- Rubbing point at the tip of a window lever's tongue. It slides up a ramp onto the keeper and holds the sash shut.
- Datum: the back face of the tongue.
- Tongue: painted zinc, 4 mm thick, 3.1 mm hole, centre 5 mm from the tip. Its front is in full view.
- Keeper: glass-filled nylon; its flat land lies 2.3 mm behind the datum when locked. The ramp rises 2.5 mm at 22°, from either side.
- Load: 120 N, pressing stud and keeper together.
- Life: 10,000 openings, so 20,000 passes over the ramp, in steam and without grease.
- 30,000 a year, one per window.

Bare zinc or paint would wear on glass-filled nylon, so the contact is a separate stainless 304 rivet, cold headed from wire and set in the tongue.

The head is 5.2 mm across and 2.3 mm high, which fills the gap to the keeper. Its face is flat over 3.2 mm and then falls away in two bevels, so no sharp edge ploughs into the ramp. On the land 120 N over 8 mm² is 15 MPa.

The load presses the head against the tongue's back, so the set tail carries none of it. The 3 mm shank fills the hole closely. The tail is formed into a dome of the head's diameter, 1.8 mm high with a small dimple, because it is the side people see.

The part in OpenSCAD (millimetres):

```openscad
// Wear stud. Z = 0 is the face that rubs on the keeper; the tongue's back, the brief's datum, is at Z = 2.3, and its front looks along +Z.

$fn = 96;

STUD_D = 3;
STUD_HEAD_D = 5.2;
STUD_DOME = 1.8;
STUD_DIMPLE = 0.8;
STUD_HEAD_H = 2.3;  // its flat head behind the tongue
TONGUE_T = 4;

r = STUD_HEAD_D / 2;
front = STUD_HEAD_H + TONGUE_T;

// The flat head, which rides on the keeper.
function stud_head() = [
    [0, 0],
    [r - 1, 0],
    [r - 0.3, 0.2],
    [r, 0.6],
    [r, STUD_HEAD_H],
    [STUD_D / 2, STUD_HEAD_H]
];

// Counterclockwise arc of the given radius from p to q, in n steps.
function radius_arc(p, q, radius, n = 24) =
    let (
        d = q - p,
        l = norm(d),
        c = (p + q) / 2 + sqrt(radius * radius - l * l / 4) * [-d.y, d.x] / l,
        a = atan2(p.y - c.y, p.x - c.x),
        b = atan2(q.y - c.y, q.x - c.x)
    )
    concat(
        [p],
        [for (i = [1 : n - 1])
            let (t = a + (b - a) * i / n)
            c + radius * [cos(t), sin(t)]],
        [q]
    );

module stud() {
    rotate_extrude()
        polygon(concat(
            stud_head(),
            [[STUD_D / 2, front]],
            radius_arc([r, front], [STUD_DIMPLE, front + STUD_DOME], r),  // the tail, as set
            [[0, front + STUD_DOME - STUD_DIMPLE]]
        ));
}

stud();
```
